- Holds one end of a robot's battery pack, so that it cannot slide when the robot brakes or bumps.
- Pack: 130 mm wide, 4.8 kg, standing on a steel floor plate. Its length varies by a millimetre or so.
- Plate threads: M4, 40 mm apart. They lie 18 mm beyond the pack at the front end and 20 mm at the rear, where 2 mm of squeezed foam lies between. The foam is 50 × 20 mm, centred 17 mm above the plate.
- Load: 60 N along the pack, which covers a bump at 0.2 m/s stopped in 8 mm, five times over.
- Room: 32 mm beyond the front end. At the rear a carrying strap starts 32 mm above the plate.
- The rear one is taken off at each battery change, with a hand tool.
- Both ends, 4,000 a year.

A small angle is enough: a foot for two screws and an upright against the pack. I cut it from 1.9 mm galvanised sheet and bend it once, so it needs no coating afterwards.

The upright is 60 mm wide, which backs the whole 50 mm foam pad, and 30 mm high, so it stays under the strap. With 60 N at 17 mm the bend sees 1 N m. Its section modulus is 60 × 1.9² / 6 = 36 mm³, so the stress is about 28 MPa.

The foot is 26 mm long and fits the 32 mm at the front. Its screw holes are slots, 4.5 mm wide and 7.5 mm long, centred 18 mm from the bearing face. They give 1.5 mm of setting either way, so the chock is pushed up to each pack before it is tightened.

The upright's top corners are rounded to 4 mm for the hands that draw the pack out.

CAD program (build123d, mm):

```python
"""Battery chock."""

from functools import cache
from build123d import *

SHEET = 1.9
CLEAR = {3: 3.4, 4: 4.5, 6: 6.6, 10: 10.5}  # clearance holes
SETTING = 3  # the travel in the slots of the battery chocks
CHOCK, CHOCK_SCREW = (60, 26, 30), (20, 18)  # battery stop: width, foot, height
SIDES = (-1, 1)


def outline(*corners):
    """A face through corners (x, y) or (x, y, radius)."""
    with BuildSketch() as shape:
        with BuildLine():
            Polyline(*[c[:2] for c in corners], close=True)
        make_face()
        for x, y, radius in (c for c in corners if len(c) == 3):
            fillet(shape.vertices().sort_by_distance((x, y, 0))[0], radius)
    face = shape.face()
    return face if face.normal_at().Z > 0 else -face


def bent(points, thick, radius):
    """The section of a bent strip: points run along one face's sharp corners, and the metal lies to their left."""
    points = [Vector(p) for p in points]
    ways = [(b - a).normalized() for a, b in zip(points, points[1:])]
    near, far = [], []
    for k, p in enumerate(points):
        a, b = ways[max(k - 1, 0)], ways[min(k, len(ways) - 1)]
        q = p + Vector(-a.Y - b.Y, a.X + b.X) * (thick / (1 + a.dot(b)))
        radii = [(), ()] if k in (0, len(ways)) else [(radius + thick,), (radius,)][::1 if a.cross(b).Z > 0 else -1]
        near.append((p.X, p.Y, *radii[0]))
        far.append((q.X, q.Y, *radii[1]))
    return outline(*near, *far[::-1])


CHOCK_SECTION = [(-CHOCK[1], 0), (0, 0), (0, CHOCK[2])]


@cache
def make_battery_chock():
    with BuildPart() as chock:
        with BuildSketch(Plane.YZ):
            add(bent(CHOCK_SECTION, SHEET, SHEET))
        extrude(amount=CHOCK[0] / 2, both=True)
        fillet(chock.edges().filter_by(Axis.Y).group_by(Axis.Z)[-1], 4)
        with BuildSketch():
            with Locations(*[(s * CHOCK_SCREW[0], -CHOCK_SCREW[1]) for s in SIDES]):
                SlotOverall(CLEAR[4] + SETTING, CLEAR[4], rotation=90)
        extrude(amount=SHEET, mode=Mode.SUBTRACT)
    return chock.part


result = make_battery_chock()
```
